A single screw links a gripper's piston to one jaw, and a fitter must be able to move it to the other jaw with a 2 mm hex key. Heights are from the jaw's finger face: a seat 5.7 mm wide lies at 3.6, an M4 thread runs from there to 9.6 and its 3.3 mm tap drill to 10.7, a 3 mm hole goes on to the jaw's top at 13.5, and the piston's brass block, with a 3.05 mm hole 8 mm deep, starts at 13.9. A finger slides past just below the face, so a screw that works loose should not touch it at once. The piston pushes sideways with 169 N, and blows may reach an estimated 400 N, or 510 N in the cold. We make 4,000 grippers a year.

The load is sideways, so a plain pin takes it and the thread only holds the screw in. The pin is ground to 2.97 mm, runs in the jaw's 3 mm hole and enters the block by 3 mm, which gives an overall length of 15.5 mm.

Between the jaw's hole and the middle of the block's grip the lever is about 2.2 mm. At 169 N that bends the pin to 169 × 2.2 / 2.57 = 145 MPa, and at 510 N to about 437 MPa. Hardened 42CrMo4 carries this; a soft screw would have little in hand.

The head is 5.5 mm across and 2.2 high. On its seat it lies 1.4 mm above the finger face, two turns of the M4 thread, before it could touch a finger. Below the head a 3 mm neck gives the threading tool room, then come 4 mm of thread. The thread has a nylon locking patch, which the program does not draw; without it, blows could work the screw loose past its two turns. The patch is put on after the grinding, and is of a kind that holds again when the screw is moved to the other jaw. The screw is turned and threaded from bar, the 2 mm socket is broached, and the pin is ground after hardening.

The part in CadQuery (millimetres):

```python
"""Carrier screw. z runs from the head's outer face, 1.4 above the jaw's finger face, up to the pin's tip."""

import math
import cadquery as cq

LEAD_IN = 0.3  # chamfer of the head's rim and the pin's tip
DRILL_POINT = 140
CARRIER_L, CARRIER_D, HEAD_D, HEAD_H = 15.5, 2.97, 5.5, 2.2
NECK_D, NECK_L, CARRIER_THREAD = 3, 1.2, 4
SOCKET_AF, SOCKET_DEPTH, SOCKET_DRILL = 2, 1.3, 1.6  # ISO 2936 key


def tan(degrees):
    return math.tan(math.radians(degrees))


def point_length(d, point=DRILL_POINT):
    """The length of a drill's point."""
    return d / 2 / tan(point / 2)


def carrier_outline():
    """Half section of the carrier screw: head, neck, M4 thread, then the plain pin that takes the shear."""
    head, neck, r = HEAD_D / 2, NECK_D / 2, CARRIER_D / 2
    start, end = HEAD_H + NECK_L, HEAD_H + NECK_L + CARRIER_THREAD
    return [(head - LEAD_IN, 0), (head, LEAD_IN), (head, HEAD_H), (neck, HEAD_H), (neck, start), (2, start), (2, end - (2 - r)), (r, end),
            (r, CARRIER_L - LEAD_IN), (r - LEAD_IN, CARRIER_L)]


drill = (
    cq.Workplane("XZ")
    .polyline([(0, 0), (SOCKET_AF / 2, 0), (SOCKET_AF / 2, SOCKET_DRILL), (0, SOCKET_DRILL + point_length(SOCKET_AF))])
    .close()
    .revolve(360, (0, 0, 0), (0, 1, 0))
)
socket = cq.Workplane("XY").polygon(6, SOCKET_AF / math.cos(math.pi / 6)).extrude(SOCKET_DEPTH)

carrier = (
    cq.Workplane("XZ")
    .polyline([(0, 0), *carrier_outline(), (0, CARRIER_L)])
    .close()
    .revolve(360, (0, 0, 0), (0, 1, 0))
    .cut(socket)
    .cut(drill)
)

result = carrier
```
